This fork carries a 0.3 kg ball-throwing head, swings it 15° each way and lets balls up to 40.6 mm pass through its middle. Knocks by hand happen. Datum: swing axis (z) and ball axis (y, forward −y).

- Bearings: 10.3 mm bores at z −34 to −31.5 and 29.2 to 31.7, split at x = 0. The window between them is z ±29.2.
- Balls come from a track that ends at y 11.5, its floor 21.9 mm below the ball axis and its roof 21.8 mm above.
- Drive lever on top: underside z 32.5, bore 6.05, with a V groove along x, 3.4 wide at the underside, its flanks at 45°. A spring presses it down with 24 N from a washer at z 44.5, held by a 2.9 mm screw.
- Head sleeve: ear faces x ±27, 6 mm pivots at y −32. The pivot heads sit 4.3 mm outside the ears, over a 1 mm plate on the right only.
- Each ear has a tail, 4.8 mm thick and 4.8 in radius, 11 mm behind the pivot. Stop it at 20° down and 30° up. An M4 clamp screw passes through the right tail.

20,000 yearly.

Thin cheeks that get knocked call for polycarbonate. The mould parts at x = 0 through the journals, and two slides that meet inside form the balls' way.

Above and below, 10 mm journals stand on 12 mm collars with about 0.8 mm of end float. On the upper journal a V ridge, just under 2 mm high, fits the lever's groove. At 45° flanks and 24 N it rides out when the head is knocked. A 5.8 mm spigot above takes spring, washer and screw.

Inside, two rails below and two above lead the ball to the sleeve. They stand 20.4 and 21.4 mm off the ball axis and are ramped at the rear, so there is no step.

The cheeks are 3 mm on the right and 2.7 mm on the left, which gives the sleeve 0.3 mm of play. A 1 mm boss on the left replaces the plate's thickness, so both pivot screws can be alike. The curved slot leaves the clamp screw about 1.5° beyond each end of travel; 3 mm ledges stop the tails first.

The part in CadQuery (millimetres):

```python
"""Yoke."""

import math
import cadquery as cq

DRAFT, RIB_DRAFT = 1, 0.6
WALL = 2.5
PC_PILOT = 2.6  # for a 2.9 tapping screw in polycarbonate
CHIN_Z = 209
AXIS_Z = 243
WINDOW_HALF = 29.2
SWEEP_Y, JOURNAL_D, JOURNAL_TOP, THRUST_D, SPIGOT_D, RIDGE_H = -231, 10, 275.2, 12, 5.8, 2
ARM_FLOOR = 279
SPRING_FITTED = 8.5
SPIGOT_TOP = ARM_FLOOR + SPRING_FITTED
TILT_Y = -263
TILT_UP = 30
TILT_DOWN = 20
YOKE_REACH = SWEEP_Y - TILT_Y
YOKE_HALF, YOKE_NECK_HALF, YOKE_HIGH, YOKE_REAR, YOKE_FRONT, CHEEK_T = 30, 25, 28, 6.5, -23, 3
YOKE_STEP, YOKE_WAIST, YOKE_BEVEL, END_FLOAT = -12.6, -14.6, 17, 0.6
RAIL_X, RAIL_Z, RAIL_RAMP, RAIL_ENDS = 5, {-1: -20.4, 1: 21.4}, 3.5, {-1: -20.8, 1: -22.4}  # the lower and the upper pair
EAR_HALF = YOKE_HALF - CHEEK_T
PIVOT_D = 6
TAIL_L = 11
TAIL_R = 4.8
TAIL_T = 4.8
TILT_STOP_T = 3
KNOB_SIZE = 4
CLAMP_T = 1
CLAMP_NOSE_R = 5
CLAMP_PLAY = 0.2


def polar(radius, angle, centre=(0, 0)):
    return centre[0] + radius * math.cos(math.radians(angle)), centre[1] + radius * math.sin(math.radians(angle))


def slope(angle):
    return math.tan(math.radians(angle))


def tangent_angle(a, b):
    """Direction of the outward normal of the tangent from circle a to circle b."""
    return math.degrees(math.atan2(b[1] - a[1], b[0] - a[0]) - math.acos((a[2] - b[2]) / math.dist(a[:2], b[:2])))


def belt(circles):
    """Outline of arcs and tangents round circles (y, z, radius), anticlockwise."""
    angles = [tangent_angle(a, b) for a, b in zip(circles, circles[1:] + circles[:1])]
    outline = cq.Workplane("YZ")
    for k, circle in enumerate(circles):
        turn = (angles[k] - angles[k - 1]) % 360
        start, middle, end = [polar(circle[2], angles[k - 1] + turn * share, circle) for share in (0, 0.5, 1)]
        outline = outline.lineTo(*start) if k else outline.moveTo(*start)
        outline = outline.threePointArc(middle, end)
    return outline.close()


def cylinder(d, z0, z1):
    return cq.Workplane("XY", origin=(0, 0, z0)).circle(d / 2).extrude(z1 - z0)


YOKE_PLAY = 0.3  # between the left cheek and the sleeve
TILT_STOPS = (TAIL_R + TAIL_L * math.sin(math.radians(TILT_DOWN)), -TAIL_R - TAIL_L * math.sin(math.radians(TILT_UP)))


def yoke_plan(neck, cheek, step, left=0, flare=0):
    """Seen from above: the neck that swings in the column's window, and the cheeks in front of it."""
    return (
        cq.Workplane("XY", origin=(0, 0, -40))
        .polyline([(neck + flare, YOKE_REAR + 1), (-neck - flare, YOKE_REAR + 1), (-neck, step), (-cheek - left, step - 1.2),
                   (-cheek - left, -90), (cheek, -90), (cheek, step - 1.2), (neck, step)])
        .close()
        .extrude(80)
    )


def waist_panel(x0, x1, z0, z1):
    """Rectangle in the plane of the waist, which looks at the player."""
    return (
        cq.Workplane("XZ", origin=(0, YOKE_WAIST, 0))
        .center((x0 + x1) / 2, (z0 + z1) / 2)
        .rect(abs(x1 - x0), abs(z1 - z0))
    )


def yoke_passage():
    """The ball's way through the yoke, between the two pairs of tilt stops. Ramped rails bring the ball to the middle of the sleeve's mouth."""
    back, half = YOKE_WAIST - YOKE_REAR - 1, EAR_HALF - TAIL_T
    rear, high = YOKE_WAIST - back, YOKE_HIGH - WALL - 0.5
    high_front, high_rear = high + 70 * slope(RIB_DRAFT), high - back * slope(RIB_DRAFT)
    passage = (
        cq.Workplane("YZ", origin=(-40, 0, 0))
        .polyline([(YOKE_WAIST - 70, -high_front), (YOKE_WAIST, -high), (rear, -high_rear),
                   (rear, high_rear), (YOKE_WAIST, high), (YOKE_WAIST - 70, high_front)])
        .close()
        .extrude(80)
        .intersect(yoke_plan(half, EAR_HALF, YOKE_WAIST, YOKE_PLAY, 0.8))
    )
    for sign, end in RAIL_ENDS.items():
        for x in (-RAIL_X, RAIL_X):
            for length in (YOKE_WAIST - end, back):
                passage = passage.cut(waist_panel(x - 1, x + 1, RAIL_Z[sign], sign * 30).extrude(length, taper=RIB_DRAFT))
        for z in (TILT_STOPS[0], TILT_STOPS[1] - TILT_STOP_T):
            stop = waist_panel(sign * (half + 0.5), sign * 32, z, z + TILT_STOP_T).extrude(YOKE_WAIST - YOKE_FRONT + 2)
            passage = passage.cut(stop)
    rise = -back * slope(RAIL_RAMP)
    ramps = (
        cq.Workplane("YZ", origin=(-2 * RAIL_X, 0, 0))
        .polyline([(YOKE_WAIST, RAIL_Z[-1]), (rear, RAIL_Z[-1] - rise), (rear, RAIL_Z[1] + rise), (YOKE_WAIST, RAIL_Z[1])])
        .close()
        .extrude(4 * RAIL_X)
    )
    return passage.union(ramps)


def knob_slot(x, spread=0):
    """Outline at x of the curved slot for the knob's screw, longer than the stops allow."""
    half, over, corner = KNOB_SIZE / 2 + CLAMP_PLAY, 12, KNOB_SIZE / 2
    start, end = -TILT_UP - over, TILT_DOWN + over
    hub, rim = TAIL_L - half + corner, TAIL_L + half - corner  # where the corners have their centres
    hub_turn, rim_turn = math.degrees(math.asin(corner / hub)), math.degrees(math.asin(corner / rim))
    r = corner + spread

    def arc(distance, angle, first, last):
        centre = polar(distance, angle, pivot)
        return [polar(r, a, centre) for a in (first, (first + last) / 2, last)]

    a = arc(rim, start + rim_turn, start - 90, start + rim_turn)
    b = arc(rim, end - rim_turn, end - rim_turn, end + 90)
    c = arc(hub, end - hub_turn, end + 90, end - hub_turn + 180)
    d = arc(hub, start + hub_turn, start + hub_turn + 180, start + 270)
    return (
        cq.Workplane("YZ", origin=(x, 0, 0))
        .moveTo(*a[0])
        .threePointArc(a[1], a[2])
        .threePointArc(polar(rim + r, (start + end) / 2, pivot), b[0])
        .threePointArc(b[1], b[2])
        .lineTo(*c[0])
        .threePointArc(c[1], c[2])
        .threePointArc(polar(hub - r, (start + end) / 2, pivot), d[0])
        .threePointArc(d[1], d[2])
        .close()
        .val()
    )


shoulder, top, pivot = JOURNAL_TOP - AXIS_Z, SPIGOT_TOP - AXIS_Z, (-YOKE_REACH, 0)
outline = belt([(YOKE_REAR - 1, 1 - YOKE_HIGH, 1), (YOKE_REAR - 1, YOKE_HIGH - 1, 1), (YOKE_FRONT + 0.5, YOKE_HIGH - 1, 1),
                (*pivot, 7.4), (YOKE_FRONT + 0.5, 1 - YOKE_HIGH, 1)])
yoke = (
    outline.extrude(YOKE_HALF + 1, taper=RIB_DRAFT)
    .mirror("YZ", union=True)
    .intersect(yoke_plan(YOKE_NECK_HALF, YOKE_HALF, YOKE_STEP))
)

# the rear corners clear the end of the column's track
corner = (
    cq.Workplane("XY", origin=(0, 0, -40))
    .polyline([(RAIL_X + 2, YOKE_REAR), polar(25, -YOKE_BEVEL, (RAIL_X + 2, YOKE_REAR)), (YOKE_HALF, YOKE_REAR + 1)])
    .close()
    .extrude(80)
)
yoke = yoke.cut(corner).cut(corner.mirror("YZ"))

nose = cq.Solid.makeCone(CLAMP_NOSE_R, CLAMP_NOSE_R - CLAMP_T * slope(10), CLAMP_T,
                         cq.Vector(-YOKE_HALF, *pivot), cq.Vector(-1, 0, 0))
yoke = yoke.union(nose)

for sign, collar, end in ((1, WINDOW_HALF - 0.1 - END_FLOAT, shoulder), (-1, CHIN_Z + WALL + 0.1 - AXIS_Z, CHIN_Z - AXIS_Z)):  # thrust collars and journals
    yoke = yoke.union(cylinder(THRUST_D, collar, sign * (YOKE_HIGH - 1)))
    yoke = yoke.union(cylinder(JOURNAL_D, sign * YOKE_HIGH, end))

# the V ridge by which the sweep arm drives the yoke
ridge = (
    cq.Workplane("YZ", origin=(-JOURNAL_D, 0, 0))
    .polyline([(-RIDGE_H, shoulder), (RIDGE_H, shoulder), (0, shoulder + RIDGE_H)])
    .close()
    .extrude(2 * JOURNAL_D)
    .edges(">Z")
    .fillet(0.4)
    .intersect(cylinder(JOURNAL_D, shoulder, shoulder + RIDGE_H))
)
yoke = yoke.union(ridge).union(cylinder(SPIGOT_D, shoulder, top))
yoke = yoke.faces(">Z or <Z").edges().chamfer(0.4)

yoke = yoke.cut(yoke_passage())

# cored holes in the spigot and the lower journal
depth = top - YOKE_HIGH + 1
yoke = yoke.cut(cq.Solid.makeCone(PC_PILOT / 2, PC_PILOT / 2 - depth * slope(RIB_DRAFT), depth,
                                  cq.Vector(0, 0, top), cq.Vector(0, 0, -1)))
yoke = yoke.cut(cq.Solid.makeCone(JOURNAL_D / 4, JOURNAL_D / 4 - 7 * slope(DRAFT), 7,
                                  cq.Vector(0, 0, CHIN_Z - AXIS_Z), cq.Vector(0, 0, 1)))

yoke = yoke.cut(
    cq.Workplane("YZ", origin=(-YOKE_HALF - CLAMP_T, *pivot))
    .circle((PIVOT_D + 0.25) / 2)
    .extrude(2 * (YOKE_HALF + CLAMP_T))
)
yoke = yoke.cut(cq.Solid.makeLoft([knob_slot(EAR_HALF), knob_slot(YOKE_HALF, CHEEK_T * slope(DRAFT))], True))

result = yoke
```
